- Holds an infrared lamp under a turning code disc and a sensor board above it, at the back of a servo motor. Heights start at the bracket's rear face, angles at the first screw.
- Bracket: 22 H7 bore for centring; two M2.5 threads 23 mm from the axis, at 0 and 180 degrees. The part must turn 4 degrees either way before it is locked.
- Turning parts: shaft 11 mm; hub 20 mm across, from 3 mm up; disc 33 mm across, from 10.5 to 11.5 mm.
- A hex key reaches the hub's screw from 0 degrees, 6.7 mm up.
- Lamp: 3 mm, flange 3.8 mm, shining up at 14.5 mm radius, at 270 degrees. Its leads go outward.
- Board: underside at 13.4 mm, 46 mm across. Locating slot and hole, both 2.05 mm wide, at 18.9 mm radius, 22 and 202 degrees; four 2.2 mm tapping screws at 19.8 mm radius, from 45 degrees. Its sensor, a phased photodiode array 5 mm square and 0.9 mm thick, hangs under it, straight above the lamp.
- The cover leaves 28 mm radius at the bracket screws, 26 mm elsewhere.
- An earth terminal stands on the bracket, 3.5 mm high. Its washer, 6 mm across, is centred at 22.8 mm radius and 63 degrees; its lug and lead run on to 100 degrees, outside 20 mm radius.
- Up to 100 C.

Lamp, disc and board must stay in line at 100 C, so I mould it in PPS with 40 % glass, which stays stiff and keeps its size at that heat.

A spigot of 21.92 mm centres it in the bracket. The two screws pass through arc slots, which give the 4 degrees each way. The floor's rim stands out 0.2 mm round the wall and its posts, but only 0.05 mm round the post at 45 degrees. With the full rim there, the part turned 4 degrees toward the earth terminal would clear the terminal's washer by less than 0.1 mm, which tolerances can use up. With 0.05 mm it clears the washer by 0.23 mm (5.98 - 2.75 - 3): 0.04 mm for the spigot's play in its bore, and 0.19 mm for tolerances. The floor is 2 mm thick and stays 1 mm below the hub, with a 13 mm hole for the shaft.

A round wall, 1.6 mm thick and 19 mm in outer radius, carries the board. The wall and its posts clear the disc by at least 0.7 mm. Two pins, 2 mm thick, locate the board, and four posts take its screws. The posts are cored from below to avoid sinks. A 6 mm gap in the wall lets the hex key in.

The lamp goes up from below into a tower with a 3.15 mm bore, until its flange meets a step. The tower ends at 9.5 mm, 1 mm under the disc. The wall's roots are rounded, because glass-filled PPS is brittle at sharp corners. For the same reason the floor's outline has a radius of 0.8 mm in its inner corners, where the screw ears begin and beside the four screw posts and the posts under the two pins. Left sharp, the corners beside the posts would run on up the wall and cut into its own 1 mm radii.

CAD program (build123d, mm):

```python
"""Encoder base. z = 0 stands on the bracket; the slots let it turn to match the winding.

DECK_AT, LAMP_SEAT, TOWER_END, DISC_AT and BOARD_AT count from the motor's mounting face, 94.5 mm lower.
"""

import math
from build123d import *

SIDE = 60
LEAD_IN = 0.3
CLEAR_HOLE = {2: 2.4, 2.5: 2.7, 3: 3.4}
DECK_AT = 94.5
ENCODER_PILOT_D = 22
BASE_FLOOR, BASE_R, BASE_WALL, BASE_SPIGOT_L, BASE_BORE, BASE_PLAY = 2, 19, 1.6, 1.5, 13, 0.08
BASE_SCREW_R = 23
BASE_EAR_W = 6.6
BASE_SLOT_ARC = 8
BASE_WINDOW = 6
BASE_ROOT_R, BASE_CORNER_R, BASE_LEDGE = BASE_WALL / 2, 1, 0.2  # the walls are rounded into the floor and into their posts
EARTH_LEDGE = 0.05  # round the first post, which turns toward the earth terminal's washer
POST_R, POST_D, POST_PILOT, POST_PILOT_DEPTH, POST_CORE_D, POST_CORE_DEPTH = 19.8, 5.4, 1.8, 6, 2.4, 5.7
POST_ANGLES = (45, 135, 225, 315)
PIN_R = 18.9
PIN_ANGLE = 22
PIN_D = 2
PIN_L = 1.5
PIN_POST_D = 3.2
TRACK_R = 14.5  # from the shaft's axis to the light path, at 270 degrees
LAMP_SEAT = 99
TOWER_D = 6.4
TOWER_END = 104
DISC_AT = 105
DISC_T = 1
ARRAY_T = 0.9
DISC_GAP = 1  # the phased array looks straight at the disc, and its gap needs no setting
BOARD_AT = DISC_AT + DISC_T + DISC_GAP + ARRAY_T
MOULD_R = 0.4


def polar(r, angle):
    return r * math.cos(math.radians(angle)), r * math.sin(math.radians(angle))


POST_HOLES = [polar(POST_R, a) for a in POST_ANGLES]
PIN_PLACES = [polar(PIN_R, PIN_ANGLE + a) for a in (0, 180)]
BOTTOM = (Align.CENTER, Align.CENTER, Align.MIN)


def half_section(points):
    """A sketch of (radius, z) corners, to revolve about z."""
    with BuildSketch(Plane.XZ) as section:
        Polygon(*points, align=None)
    return section.sketch


def drafted(sketch, length, angle, end_r=0):
    """The sketch drawn out along z, up or down, narrowing by the draft angle; end_r rounds the far end."""
    prisms = []
    for face in sketch.faces():
        pull = Plane(face.center(), z_dir=(0, 0, math.copysign(1, length)))
        with BuildPart() as prism:
            extrude(face, amount=abs(length), dir=pull.z_dir)
            draft([f for f in prism.faces() if abs(f.normal_at().Z) < 0.1], pull, angle)
            if end_r:
                fillet(prism.faces().sort_by(Axis(pull.origin, pull.z_dir))[-1].edges(), end_r)
        prisms.append(prism.part)
    return prisms


def disc(d, z, places=((0, 0),)):
    with BuildSketch(Plane.XY.offset(z)) as circles:
        with Locations(*places):
            Circle(d / 2)
    return circles.sketch


def base_floor():
    """The floor's rim runs round the wall, its posts and both ears."""
    with BuildSketch() as floor:
        Circle(BASE_R + BASE_LEDGE)
        add([disc(POST_D + 2 * EARTH_LEDGE, 0, POST_HOLES[:1]), disc(POST_D + 2 * BASE_LEDGE, 0, POST_HOLES[1:])])
        with PolarLocations(PIN_R, 2, PIN_ANGLE):
            Circle(PIN_POST_D / 2 + BASE_LEDGE)
        with PolarLocations(BASE_SCREW_R - BASE_EAR_W / 2, 2):
            RectangleRounded(2 * BASE_EAR_W, 2 * BASE_EAR_W, BASE_EAR_W / 2)
        # The inner corners, rounded so that the rim leaves the wall's own corners whole
        fillet([v for v in floor.vertices() if math.hypot(v.X, v.Y) < PIN_R + PIN_POST_D / 2], BASE_CORNER_R - BASE_LEDGE)
    return floor.sketch


def base_wall():
    """The wall with the board's posts, open on one side for the hub's hex key."""
    with BuildSketch(Plane.XY.offset(BASE_FLOOR)) as wall:
        Circle(BASE_R)
        Circle(BASE_R - BASE_WALL, mode=Mode.SUBTRACT)
        add([disc(POST_D, 0, POST_HOLES), disc(PIN_POST_D, 0, PIN_PLACES)])
        with Locations((BASE_R, 0)):
            Rectangle(BASE_WINDOW, BASE_WINDOW, mode=Mode.SUBTRACT)
        fillet([v for v in wall.vertices() if abs(v.Y) > BASE_WINDOW / 2 + 1], BASE_CORNER_R)
        fillet([v for v in wall.vertices() if abs(v.Y) < BASE_WINDOW / 2 + 1], MOULD_R)
    return wall.sketch


height, lamp, pilot_r = BOARD_AT - DECK_AT, [(0, -TRACK_R)], (ENCODER_PILOT_D - BASE_PLAY) / 2
with BuildSketch(Plane.XY.offset(BASE_FLOOR)) as tower:  # for the lamp
    with Locations(*lamp):
        Circle(TOWER_D / 2)
        Rectangle(TOWER_D, BASE_R, align=(Align.CENTER, Align.MAX))
    Circle(BASE_R - BASE_WALL / 2, mode=Mode.INTERSECT)
with BuildPart() as base:
    Cylinder(SIDE / 2, BASE_FLOOR, align=BOTTOM)
    add(drafted(base_wall(), height - BASE_FLOOR, 1))
    add(drafted(tower.sketch, TOWER_END - DECK_AT - BASE_FLOOR, 1))
    fillet([e for e in base.edges(Select.NEW) if (e @ 0.5).Z > BASE_FLOOR + 0.1], BASE_CORNER_R)
    fillet([e for e in base.edges().filter_by_position(Axis.Z, BASE_FLOOR - 0.01, BASE_FLOOR + 0.01) if e.length < math.pi * SIDE - 1], BASE_ROOT_R)
    add(drafted(base_floor(), height, 0.8), mode=Mode.INTERSECT)
    extrude(disc(PIN_D, height, PIN_PLACES), amount=PIN_L)
    chamfer(base.edges().group_by(Axis.Z)[-1], LEAD_IN)
    revolve(half_section([(0, 0), (pilot_r, 0), (pilot_r, LEAD_IN - BASE_SPIGOT_L), (pilot_r - LEAD_IN, -BASE_SPIGOT_L), (0, -BASE_SPIGOT_L)]), Axis.Z)
    fillet(base.edges().filter_by_position(Axis.Z, -0.01, 0.01).filter_by(lambda e: abs(e.length - 2 * math.pi * pilot_r) < 0.01), LEAD_IN)
    add(drafted(disc(ENCODER_PILOT_D - 2 * BASE_WALL, -BASE_SPIGOT_L), BASE_SPIGOT_L, 1, BASE_ROOT_R), mode=Mode.SUBTRACT)
    add(drafted(disc(BASE_BORE, BASE_FLOOR), -BASE_FLOOR, 1), mode=Mode.SUBTRACT)
    add(drafted(disc(POST_PILOT + 0.05, height, POST_HOLES), -POST_PILOT_DEPTH, 0.6), mode=Mode.SUBTRACT)
    add(drafted(disc(POST_CORE_D, 0, POST_HOLES), POST_CORE_DEPTH, 1), mode=Mode.SUBTRACT)
    add(drafted(disc(4, 0, lamp), LAMP_SEAT - DECK_AT, 0.6), mode=Mode.SUBTRACT)
    add(drafted(disc(3.15, LAMP_SEAT - DECK_AT, lamp), TOWER_END - LAMP_SEAT, 0.6), mode=Mode.SUBTRACT)
    with BuildSketch():
        with Locations(*lamp):
            Rectangle(3.4, BASE_R - TRACK_R + 1, align=(Align.CENTER, Align.MAX))  # for the lamp's leads
        for side in (0, 180):
            SlotArc(CenterArc((0, 0), BASE_SCREW_R, side - BASE_SLOT_ARC / 2, BASE_SLOT_ARC, mode=Mode.PRIVATE), CLEAR_HOLE[2.5])
    extrude(amount=BASE_FLOOR, mode=Mode.SUBTRACT)

result = base.part
```
